This is the rotating frame of a desktop robot arm; 1,000 a year. Datum: the underside of its floor, on the vertical turning axis.

Below, it sits on a bearing's outer race, 37 mm outside. The inner race, 28.8 mm across, and a hub level with the datum stay still. Four M3 screws come up at 22.6 mm radius, at 68°, 112°, 212° and 328° (front is 270°). A servo standing over the floor reaches down into the hub.

The shoulder axis is level, 40 mm forward and 44 mm up. Two servos face each other on it, with their lugs seated 28.7 mm either side of centre. Each body is 40.8 × 20 mm, centred 10.2 mm from its shaft, with M4 lug screws on 48.5 × 10 mm. Linkage moves between them, up to 24 mm from centre.

Each servo can stall at 1.47 N m, and the arm tilts the frame with 1.3 N m. One side must let the linkage's screws be driven through before its servo goes in.

A floor with two upright sides is one U of sheet, so I laser-cut it from 2 mm 5052-H32 and bend both cheeks up. One piece keeps the two servo faces in line without joints to set.

The cheeks' outer faces are 57.4 mm apart, where the lugs seat. Inside, 26.7 mm each side clears the linkage. The servo windows are 41.2 × 20.5 mm, large enough to drive the arm's screws through before the servo closes them.

The servos slope 43° back and down. Upright, their lower lugs would hang ahead of the floor's bends. The slope brings those lugs over the cheek's root.

M4 threads are tapped straight through the sheet, so there are no nuts to hold inside. They clamp plastic lugs and need only 0.45 N m.

The floor's 33 mm hole clears the still inner race, so the floor rests only on the outer one. A 22 mm slot in each 60 mm bend leaves less metal to fold.

The model, in CadQuery:

```python
"""Turret. The origin is on the turning axis, 34 mm below the underside of the floor; the front is toward -y."""

import math
import cadquery as cq

SHEET = 2
K_FACTOR = 0.38
BEND = 2 * SHEET  # outside radius
M3 = 3
M4 = 4
M3_CLEAR = 3.4
SERVO_MID = 10.2
LUG_PITCH = 48.5
LUG_ACROSS = 10
SERVO_LUGS = [(SERVO_MID + i * LUG_PITCH / 2, j * LUG_ACROSS / 2) for i in (-1, 1) for j in (-1, 1)]
WINDOW_L, WINDOW_W, WINDOW_R = 41.2, 20.5, 1.5
B6805 = (25, 37, 7, 28.8, 0, 0)
BASE_H = 21
HUB_SHOULDER = 6
RACE_Z = BASE_H + HUB_SHOULDER
FLOOR_Z = RACE_Z + B6805[2]
RACE_HOLE = 33
POST_R = 22.6
POST_ANGLES = (68, 112, 212, 328)
POSTS = [(POST_R * math.cos(math.radians(a)), POST_R * math.sin(math.radians(a))) for a in POST_ANGLES]
TURRET_HALF, TURRET_FRONT, TURRET_REAR = 28.7, -31, 29
SHOULDER_Y, SHOULDER_Z, CHEEK_R, SERVO_SLOPE = -40, 78, 23, 43
TURRET_SLOT_L, TURRET_SLOT_W = 22, 3.2


def outline(corners):
    """A polygon; a corner with a third number is rounded by it."""
    points = [c[:2] for c in corners]
    s = cq.Sketch().polygon(points + points[:1])
    for x, y, radius in (c for c in corners if len(c) == 3):
        s = s.reset().vertices(cq.selectors.NearestToPointSelector((x, y, 0))).fillet(radius)
    return s.reset()


def both_sides(half):
    """The corners of an outline that is symmetric about x = 0."""
    return half + [(-x, *rest) for x, *rest in reversed(half)]


# a shoulder servo's place on the outside of the cheek
ON_CHEEK = cq.Plane(
    origin=(TURRET_HALF, SHOULDER_Y, SHOULDER_Z),
    xDir=(0, math.cos(math.radians(SERVO_SLOPE)), -math.sin(math.radians(SERVO_SLOPE))),
    normal=(1, 0, 0),
)


def servo_window():
    """Window for a standard servo, about its shaft, with notches for the ribs on its lugs."""
    notches = cq.Workplane(ON_CHEEK).pushPoints([(SERVO_MID, 0)]).slot2D(WINDOW_L + 9, 2.2).extrude(-SHEET)
    return (
        cq.Workplane(ON_CHEEK)
        .pushPoints([(SERVO_MID, 0)])
        .rect(WINDOW_L, WINDOW_W)
        .extrude(-SHEET)
        .edges("|X")
        .fillet(WINDOW_R)
        .union(notches)
    )


def bend(middle, first, second, length, thickness=SHEET):
    """A square bend about an axis through middle, between two outward directions."""
    inner, outer = thickness, 2 * thickness
    diagonal = math.sqrt(0.5)
    return (
        cq.Workplane(cq.Plane(middle, first, cq.Vector(first).cross(cq.Vector(second))))
        .moveTo(inner, 0)
        .lineTo(outer, 0)
        .threePointArc((outer * diagonal, outer * diagonal), (0, outer))
        .lineTo(0, inner)
        .threePointArc((inner * diagonal, inner * diagonal), (inner, 0))
        .close()
        .extrude(length / 2, both=True)
    )


def bend_slot(middle, first, second, length, width):
    """A slot that is cut along a bend line, as it fans out in the bend."""
    out = (cq.Vector(first) + cq.Vector(second)).normalized()
    along = cq.Vector(first).cross(cq.Vector(second))
    straight, bulge = (length - width) / 2, length / 2 + width / 6
    wires = []
    for reach in (SHEET / 2, BEND + 0.5):
        half = reach * math.tan(width / 2 / (SHEET * (1 + K_FACTOR)))
        wires.append(
            cq.Workplane(cq.Plane(cq.Vector(middle) + out * reach, along, out))
            .moveTo(-straight, half)
            .lineTo(straight, half)
            .bezier([(bulge, half), (bulge, -half), (straight, -half)], includeCurrent=True)
            .lineTo(-straight, -half)
            .bezier([(-bulge, -half), (-bulge, half), (-straight, half)], includeCurrent=True)
            .close()
            .val()
        )
    return cq.Workplane(obj=cq.Solid.makeLoft(wires, True))


def turret_floor():
    edge = TURRET_HALF - BEND
    return (
        cq.Workplane("XY", origin=(0, 0, FLOOR_Z))
        .placeSketch(outline(both_sides([(11, -39, 2), (20, TURRET_FRONT, 2), (edge, TURRET_FRONT), (edge, TURRET_REAR)])))
        .extrude(SHEET)
        .pushPoints([(0, 0)])
        .circle(RACE_HOLE / 2)
        .cutBlind(SHEET)
        .pushPoints(POSTS + [(-5, -34), (5, -34)])
        .circle(M3_CLEAR / 2)
        .cutBlind(SHEET)
    )


def turret_cheek():
    root = FLOOR_Z + BEND
    crown, step = (ON_CHEEK.toWorldCoords((along, CHEEK_R)).toTuple()[1:] for along in (0, 29))
    slot = (
        cq.Workplane("YZ", origin=(TURRET_HALF, 3, 56))
        .transformed(rotate=(0, 0, -46))
        .rect(12.5, 3.8)
        .extrude(-SHEET)
        .edges("|X")
        .fillet(1)
    )
    return (
        cq.Workplane("YZ", origin=(TURRET_HALF, 0, 0))
        .placeSketch(outline([(TURRET_FRONT, root), (TURRET_REAR, root), (TURRET_REAR, 43, 2), (19.5, 53.5, 2), (13.5, 53.5, 1),
                              (-2.5, 70, 1), (*step, 2), crown, (-49, 58)]))
        .extrude(-SHEET)
        .pushPoints([(21, 47.3), (-7.5, 74.5)])
        .circle(M3 / 2)
        .cutBlind(-SHEET)
        .copyWorkplane(cq.Workplane(ON_CHEEK))
        .pushPoints([(0, 0)])
        .circle(CHEEK_R)
        .extrude(-SHEET)
        .pushPoints([(-7, 14.2), (-7, -14.2), (2, 17.5), (2, -17.5)])
        .circle(M3 / 2)
        .cutBlind(-SHEET)
        .pushPoints(SERVO_LUGS)
        .circle(M4 / 2)
        .cutBlind(-SHEET)
        .cut(servo_window())
        .cut(slot)
    )


side = (
    turret_cheek()
    .union(bend((TURRET_HALF - BEND, (TURRET_FRONT + TURRET_REAR) / 2, FLOOR_Z + BEND), (1, 0, 0), (0, 0, -1), TURRET_REAR - TURRET_FRONT))
    .cut(bend_slot((TURRET_HALF - BEND, 0, FLOOR_Z + BEND), (1, 0, 0), (0, 0, -1), TURRET_SLOT_L, TURRET_SLOT_W))
)

result = turret_floor().union(side).union(side.mirror("YZ"))
```
